A robot's lift needs a straight housing for its guide rail and 12 mm ball screw, between end blocks 1,036 mm apart. Datum: centre line, mounting face, lower block. The mounting face lies on a 60 mm wide bar, with M4 screws 19 out at 30, 190, 462 and 745 up, and 4 mm dowels 19 right at 15 and 1,020. The 15 mm wide rail's base is 6 off the face, with 17 M4 screws every 60 from 38. The screw's axis is 44 off; a 50 mm wide slider runs along both. Covers close the open side at 60 off, by M3 screws in both flanks, 54 off, at 18, 518 and 1,018. The left flank also takes M4 at 38 off, 530 and 860 up, and M3 at 40 off, 32 and 48 up. The rail's blocks press with 0.6 kN. Spray; 30 a year.

Milling a metre-long trough from solid wastes most of the bar, and a bent sheet is not straight enough for a rail. An open U section in 6063-T6 needs only a simple die, so I extrude it and saw it to 1,035.2 mm, which leaves 0.4 mm at each end block.

The section is 60 wide and 59 deep. Its 4 mm walls leave 52 mm inside, so the slider clears by 1 mm on each side. The floor is 6 mm thick, for the M4 threads of rail and bar.

An extruded face can't align a rail. The floor therefore carries a pad 1 mm high, in which a 16 mm wide seat is milled. The rail is pushed against the seat's left edge, and the drilling jig rests on the same edge. One dowel has a round hole, the other a slot with 2 mm of way, so the pair sets the line without fighting over length.

The model, in build123d:

```python
"""Mast channel, drawn where it stands in the robot: the centre line is x = 0, the mounting face y = 190, and the lower block's top z = 770."""

from build123d import *

UP = (0, 0, 1)
LEFT = (-1, 0, 0)
RIGHT = (1, 0, 0)
FRONT = (0, -1, 0)
BACK = (0, 1, 0)
SIDES = (-1, 1)
CUT = Mode.SUBTRACT


def facing(way, points, row=None):
    """Places whose z axis points that way."""
    return [Location(Plane(p, x_dir=row or (BACK if way[0] else RIGHT), z_dir=way)) for p in points]


def pairs(points):
    """Each point on the left and on the right."""
    return [(s * x, y, z) for x, y, z in points for s in SIDES]


def within(frames, places):
    return [f * p for f in frames for p in places]


TOWER_DEPTH = 180
MAST_WIDTH = 60
SPINE_T = 10
MAST_Y = TOWER_DEPTH + SPINE_T
MAST_WALL = 4
MAST_FLOOR = 6
RAIL_HALF, RAIL_SEAT = 7.5, (16, 1)
CHANNEL_Z = 770
CAP_Z = 1806
GUIDE_Y = MAST_Y + MAST_FLOOR
MAST_COVER_T = 1
MAST_COVER_Y = 251
SLIDER_GAP = 1
CHANNEL_BACK = MAST_COVER_Y - MAST_COVER_T - SLIDER_GAP
MAST_COVERS = [Location((0, 0, (CHANNEL_Z + CAP_Z) / 2), (0, turn, 0)) for turn in (180, 0)]
MAST_COVER_SCREWS = facing(RIGHT, [(MAST_WIDTH / 2 + MAST_COVER_T, MAST_COVER_Y - 7, z) for z in (-500, 0, 500)])
SPINE_SCREWS = facing(FRONT, pairs([(19, TOWER_DEPTH, z) for z in (800, 960, 1232, 1515)]))
DOWEL_DEPTH = 6.5  # the channel and both end blocks (foot and cap) are dowelled to the bar (spine), which keeps the screw in line with the rail
FOOT_DOWELS, CHANNEL_DOWELS, CAP_DOWELS = (facing(FRONT, [(x, MAST_Y, z) for x, z in spots]) for spots in (((0, 762), (0, 702)), ((19, 785), (19, 1790)), ((-8, 1813), (8, 1813))))
DOWEL_D, DOWEL_SLOT = 4, 2
CHANNEL_GAP = 0.4
RAIL_SCREWS = facing(BACK, [(0, GUIDE_Y + 6.5, 808 + 60 * k) for k in range(17)])
HOME_AT = facing(LEFT, [(-MAST_WIDTH / 2, 230, 810)], UP)[0]
HOME_SCREWS = facing(UP, pairs([(8, 0, 8)]))
GUARD_T = 2
GUARD_SCREWS = facing(FRONT, [(x, TOWER_DEPTH - GUARD_T, 1233) for x in (-128, -52)]) + facing(LEFT, [(-MAST_WIDTH / 2 - GUARD_T, 228, z) for z in (1300, 1630)])


def outline(points, plane=Plane.XY):
    """A sketch through corners (x, y), or (x, y, radius) where they are rounded."""
    with BuildSketch(plane, mode=Mode.PRIVATE) as sketch:
        with BuildLine():
            Polyline([p[:2] for p in points], close=True)
        make_face()
        for x, y, radius in (p for p in points if len(p) == 3):
            fillet(sketch.vertices().sort_by_distance((x, y, 0))[0], radius)
    return sketch.sketch


def prism(plane, points, start, end, mode=Mode.ADD):
    extrude(outline(points, plane.offset(start)), amount=end - start, dir=plane.z_dir, mode=mode)


def block(x0, x1, y0, y1, z0, z1, mode=Mode.ADD):
    with Locations(((x0 + x1) / 2, (y0 + y1) / 2, (z0 + z1) / 2)):
        Box(abs(x1 - x0), abs(y1 - y0), abs(z1 - z0), mode=mode)


def boss(d, z0, z1, places=(Location(),), mode=Mode.ADD):
    with Locations(*[p * Pos(0, 0, (z0 + z1) / 2) for p in places]):
        Cylinder(d / 2, abs(z1 - z0), mode=mode)


def drill(places, d, depth, start=0):
    boss(d, -start, -depth, places, CUT)


MAST_HALF, MAST_INNER = MAST_WIDTH / 2, MAST_WIDTH / 2 - MAST_WALL
MAST_SECTION = [(s * x, y) for s in SIDES for x, y in [(MAST_HALF, MAST_Y), (MAST_HALF, CHANNEL_BACK), (MAST_INNER, CHANNEL_BACK), (MAST_INNER, GUIDE_Y), (12, GUIDE_Y), (12, GUIDE_Y + RAIL_SEAT[1])][::s]]


def dowel_seats(pair, depth):
    """A reamed hole, and a slot that points at it."""
    hole, slot = pair
    drill([hole], DOWEL_D, depth)
    with BuildSketch(Plane(slot.position, x_dir=hole.position - slot.position, z_dir=BACK), mode=Mode.PRIVATE) as sketch:
        SlotCenterToCenter(DOWEL_SLOT, DOWEL_D)
    extrude(sketch.sketch, amount=depth, dir=BACK, mode=CUT)


with BuildPart() as part:
    prism(Plane.XY, MAST_SECTION, CHANNEL_Z + CHANNEL_GAP, CAP_Z - CHANNEL_GAP)
    block(-RAIL_HALF, RAIL_SEAT[0] - RAIL_HALF, GUIDE_Y, GUIDE_Y + RAIL_SEAT[1], CHANNEL_Z, CAP_Z, CUT)
    drill(SPINE_SCREWS + RAIL_SCREWS, 4, 17)
    dowel_seats(CHANNEL_DOWELS, DOWEL_DEPTH)
    drill(GUARD_SCREWS[2:], 4, 7)
    drill(within([HOME_AT], HOME_SCREWS) + within(MAST_COVERS, MAST_COVER_SCREWS), 3, 13)

result = part.part
```
